A desk robot wears a white dial on its green chest, purely for looks, and two are needed a year. It sits in a recess 0.4 mm deep in an ABS panel. The recess is a segment of a circle with its straight side down, 47.1 mm wide and 16.5 high as measured with its two corners rounded to a radius of 0.6. The dial should read as an instrument with a pointer from across a desk, by its shape alone. It is touched by hands now and then, and must stay on without visible fastenings.

Relief has to do the work of colour here, so I want a clear step between face, rim and pointer. The dial is one solid ABS print, made on its back with all the relief upward, and acetone welds it into the recess.

The outline is 46.9 × 16.3, which leaves 0.1 of play all round. The piece is 2.8 thick, so it stands 2.4 proud of the chest. The face lies 1.6 below the top, on a plate 1.2 thick. A rim 2.1 wide follows the arc, and the straight side is left open.

The pointer is part of the same print, since a separate one would be a tiny piece to lose. It tapers from a 4 mm hub to a 0.9 mm tip over 8.5 mm, stands at 44° and is level with the rim. A 0.2 chamfer breaks the outer top edge.

CAD program (FreeCAD, mm):

```python
"""Gauge."""

import math
import FreeCAD as App
import Part
from FreeCAD import Vector

LEAD_IN = 0.4
EDGE = 0.5
RECESS = 0.4  # locates the trim on the chest
GAUGE_WIDTH = 47.4
GAUGE_HEIGHT = 16.3
GAUGE_PLATE = 0.8
GAUGE_RIM = 2.1
GAUGE_PROUD = 2.4
NEEDLE_Z, NEEDLE_HUB, NEEDLE_TIP, NEEDLE_LENGTH, NEEDLE_ANGLE = 4.3, 4, 0.9, 8.5, 44


def gauge_outline():
    right, left = Vector(GAUGE_WIDTH / 2, 0, 0), Vector(-GAUGE_WIDTH / 2, 0, 0)
    arc = Part.Arc(right, Vector(0, GAUGE_HEIGHT, 0), left).toShape()
    chord = Part.LineSegment(left, right).toShape()
    return Part.Face(Part.Wire([arc, chord]))


def teardrop():
    """The needle: its hub at the origin, its tip along x."""
    hub, tip = NEEDLE_HUB / 2, NEEDLE_TIP / 2
    along = (hub - tip) / NEEDLE_LENGTH
    across = math.sqrt(1 - along**2)
    hub_top = Vector(hub * along, hub * across, 0)
    hub_bottom = Vector(hub * along, -hub * across, 0)
    tip_bottom = Vector(NEEDLE_LENGTH + tip * along, -tip * across, 0)
    tip_top = Vector(NEEDLE_LENGTH + tip * along, tip * across, 0)
    back = Part.Arc(hub_top, Vector(-hub, 0, 0), hub_bottom).toShape()
    nose = Part.Arc(tip_bottom, Vector(NEEDLE_LENGTH + tip, 0, 0), tip_top).toShape()
    lower = Part.LineSegment(hub_bottom, tip_bottom).toShape()
    upper = Part.LineSegment(tip_top, hub_top).toShape()
    return Part.Face(Part.Wire([back, lower, nose, upper]))


radius = (GAUGE_WIDTH**2 / 4 + GAUGE_HEIGHT**2) / (2 * GAUGE_HEIGHT)
height = RECESS + GAUGE_PROUD

gauge = gauge_outline().extrude(Vector(0, 0, height))
corners = [e for e in gauge.Edges if abs(e.CenterOfMass.z - height / 2) < 0.01]
gauge = gauge.makeFillet(EDGE, corners)
top_edges = [e for e in gauge.Edges if e.CenterOfMass.z > height - 0.01]
gauge = gauge.makeChamfer(LEAD_IN / 2, top_edges)

gauge = gauge.cut(Part.makeCylinder(
    radius - GAUGE_RIM, GAUGE_PROUD, Vector(0, GAUGE_HEIGHT - radius, RECESS + GAUGE_PLATE)))

# the needle, rooted in the plate
needle = teardrop().extrude(Vector(0, 0, GAUGE_PROUD))
needle.Placement = App.Placement(
    Vector(0, NEEDLE_Z, RECESS), App.Rotation(Vector(0, 0, 1), NEEDLE_ANGLE))

result = gauge.fuse(needle).removeSplitter()
Part.show(result)
```
